To change the belt on a bench sander, the user pulls a short lever through 60 degrees with one hand. Design the grip.

- It screws into a cast hub with an M8 thread, tapped 15 mm deep but usable for only 9 mm, as the 12 mm pivot shaft crosses it just beyond. The seat is 16 mm from the pivot's axis, and the thread leans 19 degrees from square to that axis.
- The spring resists with 1.1 Nm at the end of the pull.
- The pull should stay well under 40 N wherever the hand takes hold beyond the middle, but the grip must bear 40 N at its tip.
- It may reach no more than 130 mm from the pivot's axis.
- Hands are dusty, and the grip gets knocked.
- Yearly need: 20,000.

Length settles the pull. At 72 mm the grip's middle lies 16 + 36 x cos 19 = 50 mm from the pivot, which gives 1.1 / 0.05 = 22 N. Its tip is about 84 mm out, well inside the room allowed.

The body is bakelite, pressed round an M8 steel stud 75 mm long. The stud runs 66 mm into the grip, so steel carries the bending and the plastic only has to fill the hand. 40 N at the tip gives 40 x 72 = 2,880 Nmm at the seat. On the thread's core that is about 108 MPa, low for a class 8.8 stud. The 9 mm that stand out screw into the hub.

The grip widens from 14.4 to 17.6 mm towards its end, so a dusty hand doesn't slip off. The neck is 13 mm across, which leaves 2.5 mm of plastic round the stud. The taper also lets it leave the mould, which parts just below the wide end.

CAD program (CadQuery, mm):

```python
"""Handle. Z = 0 is its seat on the hub, 16 mm from the pivot's axis; Z runs along the thread's axis to the tip."""

import cadquery as cq

HANDLE_L = 72
HANDLE_STUD_L = 75
HANDLE_STUD_OUT = 9

handle = (
    cq.Workplane("XZ")
    .polyline([(0, 0), (6.5, 0), (6.6, 4), (7.2, 4.5), (8.8, HANDLE_L - 1.5), (8.7, HANDLE_L), (0, HANDLE_L)])
    .close()
    .revolve(360, (0, 0, 0), (0, 1, 0))
    .faces(">Z")
    .edges()
    .fillet(1.2)
    .faces("<Z")
    .workplane()
    .hole(8, HANDLE_STUD_L - HANDLE_STUD_OUT)
)

result = handle
```
